This is the screw that tightens a desk clamp from below. It runs in an M12 x 1.75 thread through a 6.35 mm steel jaw. Heights are from the jaw's underside.

At the top it carries a pressure plate with a 3.04 mm thick floor and a 7.4 mm hole. The plate must spin freely and is kept on by an M4 x 8 screw with a 0.8 mm washer. The plate's seat has to travel from the jaw's upper face to at least 73 mm.

At the bottom a folding handle joins on a 4 mm cross pin. Its tongue is 4 mm thick and 11.5 mm wide, and its end sweeps a radius of 6.9 mm about the pin. It must swing from level on one side, through straight down, to level on the other.

A hand puts in 7.8 N m, which gives up to 4.2 kN of thrust. The spindle must not screw out through the top of the jaw. We need 20,000 a year for dry indoor use.

Bright C45 bar suits a long screw with a plain foot: it is turned and threaded, then slotted and cross-drilled in one set-up, and zinc plated.

The foot is 12.7 mm across, thicker than the M12 thread, so it stops against the jaw. It is 21 mm long and the plate's seat is 98 mm from the foot's end, which puts the seat 77 mm above the jaw's underside at full travel. A 9.6 mm relief, 3 mm long, lets the thread run out. There the hand's 7.8 N m causes about 45 MPa of shear.

The tip is 7 mm across and 3.5 mm long. It stands 0.46 mm above the plate's floor, so the retaining washer lands on the tip and the plate stays free. An M4 thread goes 8.5 mm into it.

The foot's slot is 4.2 mm wide and 14.5 mm deep, with the pin 7 mm from the end. That leaves 7.5 mm above the pin for a tongue that sweeps 6.9.

CAD program (FreeCAD, mm):

```python
"""Spindle, upright, with the foot's lower end at z = 0. At full travel the jaw's underside is at z = 21."""

import FreeCAD as App
import Part
from FreeCAD import Vector

spindle_d = 12
spindle_l = 98
end_chamfer = 1.2
foot_d, foot_l, relief_d, relief_l = 12.7, 21, 9.6, 3
tip_d, tip_l, tip_thread_l, tip_drill_l = 7, 3.5, 8.5, 10
pin_z, pin_d, slot_w, slot_l = 7, 4, 4.2, 14.5
thread_from = foot_l + relief_l
top = spindle_l + tip_l

slot = Part.makeBox(2 * spindle_d, slot_w, slot_l, Vector(-spindle_d, -slot_w / 2, 0))
pin_hole = Part.makeCylinder(pin_d / 2, 2 * foot_d, Vector(0, -foot_d, pin_z), Vector(0, 1, 0))

profile = Part.makePolygon([
    Vector(0, 0, 0),
    Vector(foot_d / 2 - end_chamfer, 0, 0),
    Vector(foot_d / 2, 0, end_chamfer),
    Vector(foot_d / 2, 0, foot_l),
    Vector(relief_d / 2, 0, foot_l),
    Vector(relief_d / 2, 0, thread_from),
    Vector(spindle_d / 2, 0, thread_from),
    Vector(spindle_d / 2, 0, spindle_l - end_chamfer),
    Vector(spindle_d / 2 - end_chamfer, 0, spindle_l),
    Vector(tip_d / 2, 0, spindle_l),
    Vector(tip_d / 2, 0, top),
    Vector(0, 0, top),
    Vector(0, 0, 0),
])
spindle = Part.Face(profile).revolve(Vector(0, 0, 0), Vector(0, 0, 1), 360)

tip_drill = Part.makeCylinder(3.3 / 2, tip_drill_l, Vector(0, 0, top - tip_drill_l))
tip_thread = Part.makeCylinder(4 / 2, tip_thread_l, Vector(0, 0, top - tip_thread_l))

result = spindle.cut(tip_drill).cut(tip_thread).cut(slot).cut(pin_hole)
Part.show(result)
```
